On the roof of our blast cabinet sits a light box with two lamps and the mains terminals. Its hood is a folded 1 mm steel sheet, open at both ends. Design the piece that closes the right end; no cables pass through it.

Outside, the hood is 115 mm high, 170 deep at the roof and 150 at the top. The front is upright and the back leans forward. The hood stands on its own flanges, which must stay flat on the roof. It has three 5.5 mm holes, 11 mm in from the end: one in the middle of the top, and two in the back, 30 and 85 mm up its slope from the roof.

The hood is earthed. Its inner face is bare metal at the end, and so are the screws' seats outside, round the three holes. This piece must be earthed through it, well enough for a fault to blow the 8 A fuse. The lamp pane begins 50 mm in from the end. We build 3,000 a year.

This end plate keeps fingers away from mains terminals, so it must be firmly fixed and reliably earthed. It is a shallow tray of 1.5 mm steel, laser-cut and folded, that tucks inside the hood with its face flush with the hood's end.

Its outline is the hood's section less the 1 mm sheet. The bottom edge has no flange and stops 0.3 mm above the roof, so the hood's own flanges carry the box.

The other three edges have 20 mm flanges, well short of the lamp pane. Three 3.3 mm pilot holes in them, one on top and two at the back, take 4.2 mm tapping screws through the hood. The 1.5 mm sheet gives those screws half as much thread again as 1 mm would.

The plate is powder coated, but flanges and screw holes are masked. Bare steel then lies on bare steel, and the screws complete the earth path.

The part in build123d (millimetres):

```python
"""Light end right. Tucked into the hood on bare laps, and held and earthed by three tapping screws on lock washers.
To reach lamps and pane, the box's six nuts come off from outside and it is laid over on the roof.
The plate is drawn lying down: z = 0 is its outer face, flush with the hood's end, y is the height above the roof, and x runs toward the back from the middle of the 170 depth."""

from math import cos, radians, sin, tan
from build123d import *

ROOF_Z = 1490
SHEET = 1.5  # inside bend radii are one thickness throughout
LIGHT_LENGTH, LIGHT_HEIGHT, LIGHT_DEPTH, LIGHT_TOP, LIGHT_Y, LIGHT_SHEET = 730, 115, 170, 150, 157, 1
END_FLANGE = 20
END_SCREW_IN = 11
END_SCREW_UP = (30, 85)
TAPPING_PILOT = 3.3


def sind(angle):
    return sin(radians(angle))


def cosd(angle):
    return cos(radians(angle))


def tand(angle):
    return tan(radians(angle))


def frame(origin, x, z):
    return Location(Plane(origin, x_dir=x, z_dir=z))


def spot(place, x=0, y=0, z=0):
    """A point of a placed piece, in the product."""
    return (place * Pos(x, y, z)).position


def way(place, x=0, y=0, z=1):
    """A direction of a placed piece, in the product."""
    return spot(place, x, y, z) - spot(place)


def contour(corners):
    """A closed wire through corners (x, y) or (x, y, radius)."""
    points, runs = [Vector(c[0], c[1]) for c in corners], []
    for k, (corner, point) in enumerate(zip(corners, points)):
        back, on = (points[k - 1] - point).normalized(), (points[(k + 1) % len(points)] - point).normalized()
        radius, half = corner[2] if len(corner) > 2 else 0, back.get_angle(on) / 2
        crown = point + (back + on).normalized() * (radius / sind(half) - radius) if radius else None
        runs.append((point + back * (radius / tand(half)), crown, point + on * (radius / tand(half))))
    edges = []
    for k, (start, crown, end) in enumerate(runs):
        if (start - runs[k - 1][2]).length > 1e-5:
            edges.append(Edge.make_line(runs[k - 1][2], start))
        if crown is not None:
            edges.append(Edge.make_three_point_arc(start, crown, end))
    return Wire(edges)


def inset(corners, by):
    """A counter-clockwise outline with its edges moved inward, all alike or each by its own amount; radii stay concentric."""
    amounts = by if isinstance(by, (list, tuple)) else [by] * len(corners)
    points, moved = [Vector(c[0], c[1]) for c in corners], []
    for k, point in enumerate(points):
        a, b = (point - points[k - 1]).normalized(), (points[(k + 1) % len(points)] - point).normalized()
        point = point + (b * amounts[k - 1] - a * amounts[k]) / a.cross(b).Z
        moved.append((point.X, point.Y, *(r - min(amounts[k - 1], amounts[k]) for r in corners[k][2:])))
    return moved


def pad(corners, start, end, at=Location(), mode=Mode.ADD, taper=0):
    """Extrudes an outline between two heights."""
    with BuildSketch(Plane(at).offset(start)) as sketch:
        add(Face(contour(corners)))
    return extrude(sketch.sketch, amount=abs(end - start), dir=way(at) * (end - start), taper=taper, mode=mode)


def boss(diameter, start, end, *places, mode=Mode.ADD):
    with Locations(*[place * Pos(0, 0, (start + end) / 2) for place in places or [Location()]]):
        Cylinder(diameter / 2, abs(end - start), mode=mode)


def bore(diameter, start, end, *places):
    boss(diameter, start, end, *places, mode=Mode.SUBTRACT)


def strip(path, sheet, radius=None):
    """The section of a folded sheet that lies on the left of a path."""
    points = [Vector(*point) for point in path]
    runs = [(b - a).normalized() for a, b in zip(points, points[1:])]
    near, far, inner = [], [], radius or sheet
    for point, a, b in zip(points, [runs[0], *runs], [*runs, runs[-1]]):
        turn, other = a.cross(b).Z, point + Vector(-a.Y - b.Y, a.X + b.X) * (sheet / (1 + a.dot(b)))
        radii = (0, 0) if abs(turn) < 1e-6 else (inner + sheet, inner) if turn > 0 else (inner, inner + sheet)
        near.append((point.X, point.Y, radii[0]))
        far.append((other.X, other.Y, radii[1]))
    return near + far[::-1]


def setback(angle, sheet):
    return (2 if angle > 0 else 1) * sheet * tand(abs(angle) / 2)


def panel(corners, sheet, flanges):
    """A sheet under z = 0 with edge flanges: {edge: ([(angle, length), ...], trim at its start, trim at its end)}. A positive angle folds down."""
    backs = [setback(flanges[k][0][0][0], sheet) if k in flanges else 0 for k in range(len(corners))]
    base = inset(corners, backs)
    pad(base, -sheet, 0)
    for k, (legs, trim_start, trim_end) in flanges.items():
        a, b = Vector(*base[k][:2]), Vector(*base[(k + 1) % len(base)][:2])
        path, heading = [(0, 0), (backs[k], 0)], 0
        for angle, length in legs:
            heading += angle
            path.append((path[-1][0] + length * cosd(heading), path[-1][1] + length * sind(heading)))
        pad(strip(path, sheet), trim_start, (b - a).length - trim_end, frame(a, (b - a).cross(Vector(0, 0, 1)), b - a))


ALONG_X = frame((0, 0, 0), (0, 1, 0), (1, 0, 0))  # sketch in (y, z)
ROOF = Pos(0, LIGHT_Y, ROOF_Z)
LIGHT_END = ROOF * Pos(LIGHT_LENGTH / 2, 0) * ALONG_X
LIGHT_SECTION = [(-LIGHT_DEPTH / 2, 0), (LIGHT_DEPTH / 2, 0), (LIGHT_TOP - LIGHT_DEPTH / 2, LIGHT_HEIGHT), (-LIGHT_DEPTH / 2, LIGHT_HEIGHT)]
LIGHT_BACK = ROOF * frame((0, LIGHT_DEPTH / 2, 0), (-1, 0, 0), (0, LIGHT_HEIGHT, LIGHT_DEPTH - LIGHT_TOP))
END_SCREW_X = LIGHT_LENGTH / 2 - END_SCREW_IN
END_SCREWS = [ROOF * Pos(END_SCREW_X, (LIGHT_TOP - LIGHT_DEPTH) / 2, LIGHT_HEIGHT), *[LIGHT_BACK * Pos(-END_SCREW_X, up) for up in END_SCREW_UP]]

flange = [(90, END_FLANGE)]
with BuildPart() as end:
    panel(inset(LIGHT_SECTION, [0.3, *[LIGHT_SHEET] * 3]), SHEET, {1: (flange, 3, 0.5), 2: (flange, 0.5, 0.5), 3: (flange, 0.5, 3)})
    bore(TAPPING_PILOT, -3 * LIGHT_SHEET, 0, *[LIGHT_END.inverse() * screw for screw in END_SCREWS])

result = end.part
```
